Current passes from a motor's circuit board to each brush through this part, which also anchors the brush's leaf spring. It stands in a 1.97 x 0.47 mm slot of a plastic holder. With the holder's inner face as datum, the slot ends at a ledge 4.0 mm above, in a recess for a tool. The board lies from 5.2 to 6.2 mm above, with a 2.2 mm hole for a soldered joint. Below the datum, the 3 mm wide leaf is centred at 2.4 mm and needs 3.2 mm of its length held flat. The brush pulls with 0.27 N on a 9 mm arm, and the current peaks at about 0.9 A. The part must not shift in either direction. 60,000 a year.

It carries current, takes solder and a spot weld, and has to be deformed once to lock it. Brass C260 strip of 0.5 mm does all this, and a flat blank needs no bends.

The foot is 3.2 mm wide, the length of leaf to be held, and 4.4 mm high. The leaf lies from 0.9 to 3.9 mm below the datum, so all of it is backed. The foot is wider than the blade, and its shoulder stops against the holder's inner face.

The blade is 2 mm wide and rises 7.2 mm. It is 0.03 mm wider and thicker than the slot, a light press fit that leaves no play. It fits the 2.2 mm hole, since its diagonal is 2.06 mm, and stands 1 mm above the board for the solder. Its tip is chamfered by 0.3 mm to find slot and hole.

Once it is in place, a tool nicks both edges and pushes down two ears, 0.35 mm wide, onto the ledge at 4.0 mm. Shoulder and ears then hold it both ways.

The part in FreeCAD (millimetres):

```python
"""Terminal. Lies flat: the blade points along +y from the shoulder of its foot."""

import FreeCAD as App
import Part
from FreeCAD import Vector

LEAD_IN = 0.3
HOLDER_T = 1.2
POST_H = 4
BLADE_T, BLADE_W, BLADE_TOP, FOOT_W, FOOT_H = 0.5, 2, 6, 3.2, 4.4
NICK_W, NICK_H, POST_SLOT = 0.35, 0.5, 1.2
staked = True

top = BLADE_TOP + HOLDER_T
side = [(FOOT_W / 2, -FOOT_H), (FOOT_W / 2, 0), (BLADE_W / 2, 0)]
if staked:  # both edges are nicked down into ears on the holder
    ears = HOLDER_T + POST_H - POST_SLOT + NICK_H / 2
    side += [
        (BLADE_W / 2, ears - NICK_H / 2),
        (BLADE_W / 2 + NICK_W, ears - NICK_H / 2),
        (BLADE_W / 2 + NICK_W, ears + NICK_H / 2),
        (BLADE_W / 2 - NICK_W, ears + NICK_H / 2),
        (BLADE_W / 2 - NICK_W, ears + NICK_H * 3 / 2),
        (BLADE_W / 2, ears + NICK_H * 3 / 2),
    ]
side += [(BLADE_W / 2, top - LEAD_IN), (BLADE_W / 2 - LEAD_IN, top)]

points = [Vector(x, y, 0) for x, y in side] + [Vector(-x, y, 0) for x, y in reversed(side)]
flat = Part.Face(Part.makePolygon(points + [points[0]]))
terminal = flat.extrude(Vector(0, 0, BLADE_T))

result = terminal
Part.show(result)
```
